Joins a vacuum gripper to a robot's tool flange and leads compressed air across. Heights are from the flange's face, toward the gripper, in mm.
- Flange, ISO 9409-1-50-4-M6: four M6 on Ø50, a 6 mm dowel on the same circle midway between two screws, and a centring bore Ø31.5, 6 deep, with an air port in its floor.
- Gripper plate: 118 x 76, with four M5 screws on Ø20, at the same angles as the flange's four, that stand out by 10, and a central air port in a recess Ø10, 3.2 deep.
- An ejector head, Ø19 and 14 high, stands on the plate 25 from the axis, midway between two of the flange's screws.
- Both ports are sealed by O-rings 6.5 x 1.5.
- The flange's screws must come out with the gripper still on.
- Plate at most 60 from the flange.
- Load: 12 kg, centred 182 below the plate's top, at 2.5 m/s² sideways. Air at 6 bar.
- 25 a year.

Access to the flange's screws sets the length. At 54 mm between the faces, 40 mm stays free under the M6 heads, enough for a 16 mm screw to come out and for the short leg of a key.

The part is turned from aluminium bar: an 8 mm flange, 63 mm across, and a stem of 30 mm. The stem passes the ejector head with 0.5 mm to spare. At its root the load gives 12 x 2.5 x 0.228 = 6.8 N m, or 6,800 / 2,650 = 2.6 MPa.

Air runs through a 4.2 mm bore. A pilot 5.8 mm high centres in the flange, and a 1 mm recess in its end leaves 1.2 mm for the 1.5 mm O-ring, a squeeze of one fifth. At the other end a 2 mm spigot enters the plate's recess and leaves the same 1.2 mm. Both seals therefore close as the screws are tightened, with no hose to undo.

The model, in FreeCAD:

```python
"""Gripper adapter. z = 0 bears on the tool flange; the gripper hangs toward +z. An O-ring in its pilot seals on the flange's air port, so that four screws part the gripper from the arm."""

import math
import FreeCAD as App
import Part
from FreeCAD import Vector

PLAY = 0.02
TOOL_PCD_R = 25
TOOL_PILOT_R = 15.75
TOOL_FACE_R = 31.5
ADAPTER_L, ADAPTER_R, ADAPTER_FLANGE, ADAPTER_SCREW_R = 54, 15, 8, 10
AIR_WAY_D = 4.2
ADAPTER_PILOT = 5.8
PORT_SEAL_R = 5
PORT_SEAL_DEPTH = 1
PITCH = {2.5: 0.45, 3: 0.5, 4: 0.7, 5: 0.8, 6: 1, 8: 1.25, 10: 1.5, 12: 1.75}
CLEAR = {2.5: 2.9, 3: 3.4, 4: 4.5, 5: 5.5, 6: 6.6, 8: 9, 10: 11, 12: 13.5}


def outline(*points):
    """A closed face in the XZ plane through (x, z) corners. A third number breaks the corner: + a chamfer, - a radius."""
    spots, corners, edges = [Vector(p[0], 0, p[1]) for p in points], [], []
    for k, point in enumerate(points):
        size, here = point[2] if len(point) > 2 else 0, spots[k]
        back, ahead = (spots[k - 1] - here).normalize(), (spots[(k + 1) % len(spots)] - here).normalize()
        half = back.getAngle(ahead) / 2
        leg = size if size >= 0 else -size / math.tan(half)
        crown = here + (back + ahead).normalize() * (-size / math.sin(half) + size) if size < 0 else None
        corners.append((here + back * leg, crown, here + ahead * leg))
    for (start, crown, end), following in zip(corners, corners[1:] + corners[:1]):
        if (end - start).Length > 1e-6:
            edges.append(Part.Arc(start, crown, end).toShape() if crown is not None else Part.makeLine(start, end))
        if (following[0] - end).Length > 1e-6:
            edges.append(Part.makeLine(end, following[0]))
    return Part.Face(Part.Wire(edges))


def circle_of(radius, count, z=0, start=0):
    angles = [math.radians(start + 360 * k / count) for k in range(count)]
    return [Vector(radius * math.cos(a), radius * math.sin(a), z) for a in angles]


def drill(shape, places, d, depth):
    return shape.cut([Part.makeCylinder(d / 2, depth, place - Vector(0, 0, depth)) for place in places])


def tap(shape, places, m, entered):
    """Blind threads for screws that enter so far; the tap goes on by its lead, and the tap drill two pitches further."""
    depth = round(entered + 1.7 * PITCH[m], 1)
    shape = drill(shape, places, m, depth)
    return drill(shape, places, round(m - PITCH[m] + 0.001, 1), depth + 2 * PITCH[m])


ADAPTER_SCREWS = circle_of(ADAPTER_SCREW_R, 4, ADAPTER_L, 45)

bore, floor = AIR_WAY_D / 2, PORT_SEAL_DEPTH - ADAPTER_PILOT
profile = outline((bore, floor), (PORT_SEAL_R, floor), (PORT_SEAL_R, -ADAPTER_PILOT), (TOOL_PILOT_R - PLAY, -ADAPTER_PILOT, 0.6), (TOOL_PILOT_R - PLAY, 0), (TOOL_FACE_R, 0, 0.5),
                  (TOOL_FACE_R, ADAPTER_FLANGE, 0.5), (ADAPTER_R, ADAPTER_FLANGE, -2), (ADAPTER_R, ADAPTER_L, 0.5), (5 - PLAY, ADAPTER_L), (5 - PLAY, ADAPTER_L + 2, 0.4), (bore, ADAPTER_L + 2))
adapter = profile.revolve(Vector(0, 0, 0), Vector(0, 0, 1), 360)
adapter = drill(adapter, circle_of(TOOL_PCD_R, 4, ADAPTER_FLANGE, 45), CLEAR[6], ADAPTER_FLANGE)
adapter = drill(adapter, circle_of(TOOL_PCD_R, 1, ADAPTER_FLANGE, 180), 6.04, ADAPTER_FLANGE)
adapter = tap(adapter, ADAPTER_SCREWS, 5, 11)

result = adapter
Part.show(result)
```
